The metal front box of a slide-in fan module has to be earthed to the switch bay, above and below, and the gap there closed against radio noise. Design the strip that does it.

The strip is fixed in a sunk seat across the box: about 7 mm of flat in the sliding direction, 40 mm long across it. From the seat's floor to the bay's sheet is 0.8 mm, and 0.6 to 1.0 mm as the module shifts. The bay's edge arrives sideways over the strip at every insertion and must not peel it off or roll it up. The box is zinc-plated steel.

Conditions are 0 to 58 °C, dry air. Two strips go in each module, so we need 120,000 a year.

The gap varies by 0.4 mm, more than a stiff contact would follow, so the strip is soft: foam wrapped in conductive cloth, held by conductive adhesive. It is bought as a profile and cut to length, with no tool of its own.

At 1.4 mm high it is squeezed 43% in the nominal 0.8 mm gap. At the extremes it is squeezed 29% and 57%, so it always touches.

The section is a low D, 6.2 mm wide, which fits the seat's flat. Its upright flanks are only 0.47 mm high, below the smallest gap. The bay's edge therefore meets the arched top and rides up it, instead of pushing against a wall of foam.

The length is 36.5 mm, which leaves 1.75 mm of the seat free at each end.

The part in OpenSCAD (millimetres):

```openscad
// Top gasket.

$fn = 96;

top_gasket = [6.2, 1.4, 36.5];  // width, height, length

// A low D of foam in conductive cloth, on its taped face.
module gasket(width, height, length) {
    rise = height * 2 / 3;  // of the arc over the straight sides
    r = (pow(width / 2, 2) + pow(rise, 2)) / (2 * rise);

    rotate([90, 0, 0])
        linear_extrude(height = length, center = true)
            intersection() {
                translate([-width / 2, 0])
                    square([width, height + 1]);
                translate([0, height - r])
                    circle(r = r, $fn = 360);
            }
}

gasket(top_gasket[0], top_gasket[1], top_gasket[2]);
```
